The removable head of a pipette hangs from this piece, which also guides the rod that drives its plungers.

Datum: rod axis; z = 0 at the pipette's underside, which it meets; y rearward.

- Rod: 4 mm, in bought bushes 5.5 mm outside and 6 mm long.
- Pipette: 3 mm dowels stand 6 mm down at (5, -5.5) and (0, 19).
- Latch: its face is at x = 8.95, y = -9 to 23. An M4 thumb screw with a 90° cone comes from there at y = 7, z = -5, and must pull the head up tight.
- Channels: four pillars end at z = -26, x = ±5.8, y = ±27, with M2.5 threads. Two 3 mm pins reach z = -22.9 at (5.8, 9) and (-5.8, -9).
- Shells: M2 screws at both ends, y = ±36, x = ±6.3, z = -23. Guard: M3 from behind at y = 23, x = ±4.5, z = -7.

Load: 120 N up or 140 N down, through the pillars. 100 a year.

Seen from the side this is an upturned T: a neck to meet the pipette and a foot to span the pillars. I mill it from solid aluminium 6061, 17.5 mm wide, which stays 0.2 mm off the latch.

The rod's bore runs the full 26 mm, so a bush at each end guides it over the greatest length. Holes for the dowels and pins are 0.03 mm over size, so that the head slips on and off.

The cone seat lies 0.3 mm lower than the thumb screw. The screw therefore bears on the seat's upper flank and lifts the head against the pipette.

The foot is 6 mm thick. Its front pillars stand 18 mm out from the neck and carry half of 140 N: 70 x 18 = 1,260 N·mm. Where a pin hole narrows it to 14.5 mm, that gives 1,260 / (14.5 x 6² / 6) = 14 MPa. Counterbores 2.7 mm deep sink the pillar screws.

The model, in build123d:

```python
"""Head yoke. Two bushes guide the push rod. Two pins locate it on the block that holds the channels. Here z = 0 lies 94 above the pipette's underside."""

from dataclasses import dataclass
from functools import cache
from build123d import *

UP, DOWN, RIGHT, LEFT, REAR, FRONT = (Vector(v) for v in ((0, 0, 1), (0, 0, -1), (1, 0, 0), (-1, 0, 0), (0, 1, 0), (0, -1, 0)))
CUT = Mode.SUBTRACT
PITCH = {2: 0.4, 2.5: 0.45, 3: 0.5, 4: 0.7, 5: 0.8, 6: 1, 8: 1.25}
CLEAR = {2: 2.4, 2.5: 2.9, 3: 3.4, 4: 4.5, 5: 5.5, 6: 6.6, 8: 9}
BORE_D = {2: 4.3, 2.5: 5, 3: 6, 4: 7.6, 5: 9.2, 8: 14}  # counterbores for cap screws
PRESS, SLIP, LEAD_IN = 0.02, 0.03, 0.3  # reamed under a pin, reamed over it, chamfer at the mouth
DATUM_D = 3  # the two pins from the channels
POINT = 0.3  # a drill's point, in diameters
HOLES = []  # the holes cut so far, from which the shop's programs take their cycles


@dataclass
class Screws:
    """A pattern of like screws. at: on the outer face of the clamped piece, which looks toward way; grip: from there to the thread; sink: counterbore depth."""

    kind: str
    m: float
    length: float
    way: Vector
    at: list
    grip: float
    sink: float = 0

    def below(self, depth):
        return [Vector(p) - self.way * depth for p in self.at]

    @property
    def name(self):
        return f"{self.kind} screw M{self.m:g}x{self.length:g}"


def grid(xs, ys, zs):
    return [(x, y, z) for x in xs for y in ys for z in zs]


def both(half, middle=0):
    return (middle - half, middle + half)


WELL = 9
BODY_BOTTOM = -94
ROD_Y = -9
LATCH_THUMB = (-2, -99)
LATCH_SEAT, LATCH_DRAW = 5, 0.3  # the yoke's 90 degree seat, and how far it lies under the screw
NECK_X, NECK_Y, YOKE_Y, YOKE_Z = 8.75, (-9, 23), 36, (-120, -114)
NECK_DOWELS, ROD_BUSH = [(5, -5.5, BODY_BOTTOM), (0, 19, BODY_BOTTOM)], (5.5, 6)
TIE_L = 40
SEAL_T = 1.9
SEAL_TOP = YOKE_Z[0] - TIE_L
BLOCK_TOP = SEAL_TOP - SEAL_T
TIE_X = 5.8
TIES = grid(both(TIE_X), both(3 * WELL), [SEAL_TOP])
HEAD_PINS, HEAD_PIN_L, HEAD_PIN_DEPTH = [(TIE_X, WELL), (-TIE_X, -WELL)], 50, 5  # they locate the yoke, and so the push rod's bushes, on the block
TIE_SCREWS = Screws("Cap", 2.5, 8, UP, [(x, y, YOKE_Z[1]) for x, y, _ in TIES], YOKE_Z[1] - YOKE_Z[0], 2.7)
SLEEVE_SCREWS = [Screws("Cap", 2, 6, way, grid(both(6.3), [way.Y * (YOKE_Y + 7)], [sum(YOKE_Z) / 2]), 7, 5) for way in (FRONT, REAR)]
GUARD_SCREWS = Screws("Button", 3, 10, REAR, grid(both(4.5), [NECK_Y[1] + 4], [-101]), 4)


def facing(way, points, along=None):
    return [Location(Plane(Vector(p), x_dir=along, z_dir=way)) for p in points]


def outline(plane, *corners):
    """A sketch through corners (u, v), or (u, v, radius)."""
    with BuildSketch() as sketch:
        Polygon(*[c[:2] for c in corners], align=None)
        for u, v, radius in (c for c in corners if len(c) == 3):
            fillet(sketch.vertices().sort_by_distance((u, v, 0))[0], radius)
    return plane * sketch.sketch


def across(x):
    return Plane.YZ.offset(x)


@cache
def turned(*steps):
    """A solid of revolution about z through (diameter, z)."""
    with BuildPart() as solid:
        revolve(outline(Plane.XZ, *[(d / 2, z) for d, z in steps]), Axis.Z)
    return solid.part


def place(shape, way, points, mode=Mode.ADD, along=None):
    with Locations(*facing(way, points, along)):
        add(shape, mode=mode)


def hole(way, points, steps, **cycle):
    """Holes through steps of (diameter, depth), in a face that looks toward way."""
    end = [(0, steps[-1][1])] if steps[-1][0] else []
    place(turned(*[(d, -depth) for d, depth in [(0, 0), *steps, *end]]), way, points, CUT)
    HOLES.extend(dict(at=Vector(p), way=way, **cycle) for p in points)


def drill(way, points, d, depth, blind=False):
    hole(way, points, [(d, 0), (d, depth)] + blind * [(0, depth + POINT * d)], d=d, depth=depth, blind=blind)


def ream(way, points, d, depth, blind=False):
    """For a pin, with a lead-in. A blind hole is drilled on past the reamer."""
    pilot, end = round(d - 0.14, 1), depth + 0.7 * blind
    hole(way, points, [(d + 2 * LEAD_IN, 0), (d, LEAD_IN), (d, depth)] + blind * [(pilot, depth), (pilot, end), (0, end + POINT * pilot)], d=pilot, depth=end, blind=blind, ream=(d, depth))


def tap(way, points, m, depth, blind=False):
    """A blind thread is tapped 1.5 pitches past depth and drilled 1.6 pitches past that."""
    core, thread = round(m - PITCH[m] + 0.001, 2 if m < 3 else 1), depth + 1.5 * PITCH[m] * blind
    end = thread + 1.6 * PITCH[m] * blind
    hole(way, points, [(m, 0), (m, thread)] + blind * [(core, thread), (core, end), (0, end + POINT * core)], d=core, depth=end, blind=blind, tap=(m, thread))


def counterbore(way, points, d, depth, bore, sink):
    hole(way, points, [(bore, 0), (bore, sink), (d, sink), (d, depth)], d=d, depth=depth, blind=False, bore=(bore, sink))


def clearance(screws, depth=None):
    """The holes of a pattern in the piece that it clamps."""
    d, depth, head = CLEAR[screws.m], depth or screws.grip, 2.24 * screws.m
    if screws.kind == "Flat":
        hole(screws.way, screws.at, [(head, 0), (d, (head - d) / 2), (d, depth)], d=d, depth=depth, blind=False, cone=head)
    elif screws.sink:
        counterbore(screws.way, screws.at, d, depth, BORE_D[screws.m], screws.sink)
    else:
        drill(screws.way, screws.at, d, depth)


def threads(screws, through=None, shift=(0, 0, 0)):
    """The holes of a pattern in the piece that it screws into."""
    tap(screws.way, [p - Vector(shift) for p in screws.below(screws.grip)], screws.m, through or screws.length + screws.sink - screws.grip, not through)


(front, rear), (low, high) = NECK_Y, YOKE_Z
seat = (NECK_X, LATCH_THUMB[0] - ROD_Y, LATCH_THUMB[1] - LATCH_DRAW)
with BuildPart() as part:
    extrude(outline(across(-NECK_X), (YOKE_Y, low), (YOKE_Y, high), (rear, high), (rear, BODY_BOTTOM), (front, BODY_BOTTOM), (front, high), (-YOKE_Y, high), (-YOKE_Y, low)), 2 * NECK_X, dir=RIGHT)
    ream(UP, [(0, 0, BODY_BOTTOM)], ROD_BUSH[0] - PRESS, BODY_BOTTOM - low)
    ream(UP, NECK_DOWELS, 3 + SLIP, 6.5, blind=True)
    ream(DOWN, [(*p, low) for p in HEAD_PINS], DATUM_D + SLIP, BLOCK_TOP - HEAD_PIN_DEPTH + HEAD_PIN_L + 0.5 - low, blind=True)
    clearance(TIE_SCREWS)
    for screws in (*SLEEVE_SCREWS, GUARD_SCREWS):
        threads(screws)
    hole(RIGHT, [seat], [(LATCH_SEAT, 0), (2, LATCH_SEAT / 2 - 1), (2, 3), (0, 3 + 2 * POINT)], d=2, depth=3, blind=True, cone=LATCH_SEAT)

result = part.part
```
